A desk stand for phones has a round plastic foot that the user can unscrew to fit a tripod instead. This part is the thread that joins the foot to the stand.

- Datum: the foot's top face, which meets the stand.
- Above it, the stand has a 1/4-20 UNC nut, 7 mm deep and closed at the end.
- Below it, a plastic boss about 16.5 mm across and 7.5 mm deep surrounds the part.
- A hand tightens the joint with up to 1 N·m. The part must neither turn in the foot nor pull out.
- The thread is in sight whenever the foot is off, in indoor air.
- 100,000 a year.

The thread has to reach well into the nut without touching its end. The shank is 9.3 mm long and starts 2.9 mm below the joint face, so 6.4 mm enters the 7 mm nut.

At 1 N·m and a nut factor of 0.2 the screw pulls with 1/(0.2 x 0.00635) = 790 N, or less, since the foot's wide face takes up more of the torque than a nut's would. The head is therefore a hexagon 10 mm across flats and 3 mm thick. It bears on about 63 mm² of plastic, or 13 MPa, and its flats stop it turning once the foot is moulded round it.

C10C wire is soft enough to head, trim and roll, which suits 100,000 a year. The shank is 5.5 mm before rolling, and the thread stops one and a half pitches short of the head. Nickel plating keeps the exposed thread from rusting.

The model, in CadQuery:

```python
"""Foot stud, drawn from the top of its head, which lies 2.9 mm below the joint face, with the thread upward."""

import math

import cadquery as cq

TRIPOD_D, TRIPOD_PITCH = 6.35, 1.27  # 1/4-20 UNC, ISO 1222
STUD_L = 9.3
STUD_AF = 10
STUD_HEAD = 3


def turned(*points):
    """Revolves an (r, z) profile about z."""
    return cq.Workplane("XZ").polyline(points).close().revolve(360, (0, 0, 0), (0, 1, 0))


def blank_d(d, pitch):
    """A shank's diameter before its thread is rolled."""
    return d - 0.65 * pitch


def rolled_shank(d, pitch, root, tip):
    """A shank along z, threaded from its tip to one and a half pitches short of its root."""
    step, blank = pitch if tip > root else -pitch, blank_d(d, pitch) / 2
    return turned(
        (0, root),
        (blank, root),
        (blank, root + 1.5 * step),
        (d / 2, root + 1.5 * step),
        (d / 2, tip - 0.6 * step),
        (d / 2 - 0.6 * pitch, tip),
        (0, tip),
    )


stud = (
    cq.Workplane("XY")
    .polygon(6, STUD_AF / math.cos(math.pi / 6))
    .extrude(-STUD_HEAD)
    .union(rolled_shank(TRIPOD_D, TRIPOD_PITCH, 0, STUD_L))
)

result = stud
```
